Each left housing of a floor-standing shear has an 8 mm web that is weak sideways, and its front and rear edges each need a flange to stiffen it and help carry about 1,300 N down to the base; that makes 600 a year. Taking the main shaft's axis as datum, the web's edge starts on the base 180 mm out and 134 below, leans in at 24° from the vertical to a point 104.8 out and 35 above, then leans at 45° to meet the upright 80 out and 59.8 above. The base is 45 mm wide and stands 2.5 mm proud of the web's outer face, which nothing else may pass.

A strip that follows the web's edge needs one bend of 21°, so I cut it by laser from 6 mm S235 and fold it once, with an inside radius of 8.

It is 35 mm wide. With its outer edge flush with the web, that leaves 7.5 mm of the base inside it for a fillet weld. Sideways, the pair has 2 x 6 x 35³ / 12 = 43,000 mm4 of its own. Its middle lies 13.5 mm inside the web's, which with sections of 420 and 2,880 mm2 brings another 420 x 2,880 / 3,300 x 13.5² = 67,000. So the pair adds 110,000 mm4, against 15,400 for the web alone at its 360 mm foot.

Both ends are cut square to the strip. At the base this leaves a wedge open by 2.4 mm on the outside, and at the upright one of 4.2 mm, and the weld fills both. The upper leg is about 35 mm long, enough to rest on the shoulder of a 40 mm press-brake die.

The model, in FreeCAD:

```python
"""Left rim."""

from math import cos, radians, sin, tan

import FreeCAD as App
import Part
from FreeCAD import Vector

SHAFT_Z = 690
SOLE_Z = 550
SOLE_T = 6
POST_Y = 80
WEB_Y = 180
WEB_Z = SOLE_Z + SOLE_T
RIM_W, RIM_T, RIM_LEAN = 35, 6, 24
KNEE_Z, KNEE_LEAN, KNEE_R = 725, 45, 8  # above the knee the rim leans in further, to meet the upright
KNEE_Y = WEB_Y - (KNEE_Z - WEB_Z) * tan(radians(RIM_LEAN))


def rim_line(side, to_y=POST_Y):
    """The inner face of a rear rim, from the sole up to the post; heights from the shaft."""
    lean = KNEE_LEAN if side < 0 else RIM_LEAN
    knee = [(KNEE_Y, KNEE_Z - SHAFT_Z)] if side < 0 else []
    return [(WEB_Y, WEB_Z - SHAFT_Z), *knee, (to_y, KNEE_Z - SHAFT_Z + (KNEE_Y - to_y) / tan(radians(lean)))]


def left_rim_line():
    """The middle layer of a left rim."""
    foot, knee, top = (Vector(0, *p) for p in rim_line(-1))
    low, high = (Vector(0, cos(radians(lean)), sin(radians(lean))) * (RIM_T / 2) for lean in (RIM_LEAN, KNEE_LEAN))
    miter = (low + high).normalize() * (RIM_T / 2 / cos(radians(KNEE_LEAN - RIM_LEAN) / 2))
    return foot + low, knee + miter, top + high


inner = [Vector(0, *p) for p in rim_line(-1)]
outer = [middle * 2 - p for middle, p in zip(left_rim_line(), inner)]

profile = Part.Face(Part.makePolygon([*inner, *reversed(outer), inner[0]]))
profile.translate(Vector(-RIM_W / 2, 0, 0))
rim = profile.extrude(Vector(RIM_W, 0, 0))

# round the knee, inside and outside
for corner, radius in ((inner[1], KNEE_R), (outer[1], KNEE_R + RIM_T)):
    knee_edges = [e for e in rim.Edges if e.CenterOfMass.distanceToPoint(corner) < 0.01]
    rim = rim.makeFillet(radius, knee_edges)

result = rim
Part.show(result)
```
